Floor and ends of a sensor box on a leg brace's strut. Datum: ankle axis at the strut's outer face; x rearward, y up, z outward.
- Strut: flat, front edge at x = -11. M3 threads at (22, 148), (22, 163), (22, 180), (22, 200), (-5, 140), (-5, 155).
- M5 screw heads on the strut, 9.5 across, 2.75 high, at (42.9, 181.3) and (2.4, 170.4).
- Circuit board: 1.6 thick, x 4.6 to 39.4, y 134 to 208, with a tongue forward to x = -26 between y 120 and 160. Solder tails underneath need 2 mm.
- Two channel-shaped covers, y 110 to 232: x 2 to 42 outside, 4 to 40 inside, lower edge at z = 3.3, notched up to 5.7 in front where the board's tongue passes, roof at 15.5. Their pillars press the board's top at z = 5.1.
- Lead grommets for 3 mm walls, centred at z = 8: 8 mm hole at x = 11.5, top end; 8 mm at x = 20 and 6 mm at x = 33, bottom end.
- Sweat, knocks. 25 yearly.

The covers are open channels, so this part supplies what they lack: a floor and two end walls. Pillars, thin floor and upright ends in one piece suit printed PA12, which also insulates the board from the metal strut.

The board's underside has to lie at 5.1 - 1.6 = 3.5 mm. Six 7 mm pillars of that height stand on the strut's threads, so each screw clamps board and base straight down onto metal. The floor is 1.5 mm, which leaves the 2 mm for solder tails everywhere but over the M5 heads and the front rim.

Low side rims, 3 mm high, sit under the covers' edges with a 0.3 mm gap. They're just taller than the M5 heads. Where the board's tongue crosses the front rim, only 3.5 - 3 = 0.5 mm is left under it, too little for solder tails. Two 10 mm cut-outs fit round those heads and place the base before any screw goes in. But the heads stand bare in them, 3.5 - 2.75 = 0.75 mm below the board, and reach under its edges by 2.5 mm in front and 1.2 mm at the rear. A solder tail there would touch metal. So the board's designer is asked to keep its underside free of tails and bare copper at x below 7.5 from y 165 to 176, and at x above 37.5 from y 176 to 187, and free of tails over the front rim, at x 1.5 to 4.5 from y 120 to 160.

The end walls are 3 mm thick for the grommets and 35.4 mm wide, to slip inside the 36 mm covers. They're 15.2 mm high, which leaves a 0.3 mm gap under the roofs. At the full 15.5 mm, a wall printed slightly tall would hold a cover off the board. The floor runs forward to x = -27, because the board's tongue overhangs the strut by 15 mm and would otherwise be bare underneath.

The model, in build123d:

```python
"""Box base."""

import math
from build123d import *

ANCHOR = (98, 196)  # the M5 screws lie ahead of this point, on a line that falls forward by BRIDGE_TILT degrees
BRIDGE_TILT = 15
BRIDGE_SCREWS = (57, 99)
BOX_U = (2, 42)
BOX_V = (110, 232)
BOX_H = 17
BOX_FLOOR = 1.5
BOX_WALL = 2
BOX_TOP = 1.5
BOX_END = 3
BOX_RIM = 3
BOARD_Z = 3.5
TONGUE_U = -26
TONGUE_V = (120, 160)
COVER_SCREWS = [(22, 148), (22, 163), (22, 180), (22, 200)]
BOARD_SCREWS = [(-5, 140), (-5, 155)]
LEAD_Z, FORCE_U, ANGLE_U, CELL_U, LEAD_D, CELL_LEAD_D = 8, 11.5, 20, 33, 5, 3
CLEAR = {2.5: 2.9, 3: 3.4, 4: 4.5, 5: 5.5, 6: 6.6, 8: 9, 12: 13.5}
UP, DOWN = (Align.CENTER, Align.CENTER, Align.MIN), (Align.CENTER, Align.CENTER, Align.MAX)


def turned(point, degrees):
    c, s = math.cos(math.radians(degrees)), math.sin(math.radians(degrees))
    return point[0] * c - point[1] * s, point[0] * s + point[1] * c


def rounded(points, radius):
    """A polygon with rounded corners."""
    face = Face(Wire.make_polygon(points))
    return face.fillet_2d(radius, face.vertices())


def patch(x, y, radius=0):
    """A rectangle from its two spans."""
    corners = [(x[0], y[0]), (x[1], y[0]), (x[1], y[1]), (x[0], y[1])]
    return rounded(corners, radius) if radius else Face(Wire.make_polygon(corners))


def block(x, y, z, radius=0):
    """A box from its three spans."""
    return Solid.extrude(Pos(0, 0, z[0]) * patch(x, y, radius), (0, 0, z[1] - z[0]))


def at(point, z, x=None):
    """The place at a point whose z points that way."""
    return Location(Plane(origin=point, z_dir=z, x_dir=x or ((0, 1, 0) if abs(z[0]) > 0.9 else (1, 0, 0))))


def on_bridge(ahead):
    du, dv = turned((-ahead, 0), BRIDGE_TILT)
    return ANCHOR[0] + du, ANCHOR[1] + dv


BOX_INSIDE = (BOX_U[0] + BOX_WALL, BOX_U[1] - BOX_WALL)
GROMMETS = [(FORCE_U, BOX_V[1], 1, LEAD_D), (ANGLE_U, BOX_V[0], -1, LEAD_D), (CELL_U, BOX_V[0], -1, CELL_LEAD_D)]

with BuildPart() as base:
    add(block(BOX_U, BOX_V, (0, BOX_RIM)))
    add(block(BOX_INSIDE, BOX_V, (BOX_FLOOR, BOX_RIM)), mode=Mode.SUBTRACT)
    add(block((TONGUE_U - 1, BOX_U[1]), (TONGUE_V[0] - 1, TONGUE_V[1] + 1), (0, BOX_FLOOR), 2))
    for v in (BOX_V[0], BOX_V[1] - BOX_END):
        add(block((BOX_INSIDE[0] + 0.3, BOX_INSIDE[1] - 0.3), (v, v + BOX_END), (0, BOX_H - BOX_TOP - 0.3)))  # clear of the covers' sides and roofs
    with Locations(*COVER_SCREWS, *BOARD_SCREWS):
        Cylinder(3.5, BOARD_Z, align=UP)
        Hole(CLEAR[3] / 2)
    with Locations(*map(on_bridge, BRIDGE_SCREWS)):
        Hole(10 / 2)  # the M5 screw heads on the strut locate the base
    for u, v, way, d in GROMMETS:
        with Locations(at((u, v, LEAD_Z), (0, way, 0))):
            Cylinder((d + 3) / 2, BOX_END, align=DOWN, mode=Mode.SUBTRACT)

result = base.part
```
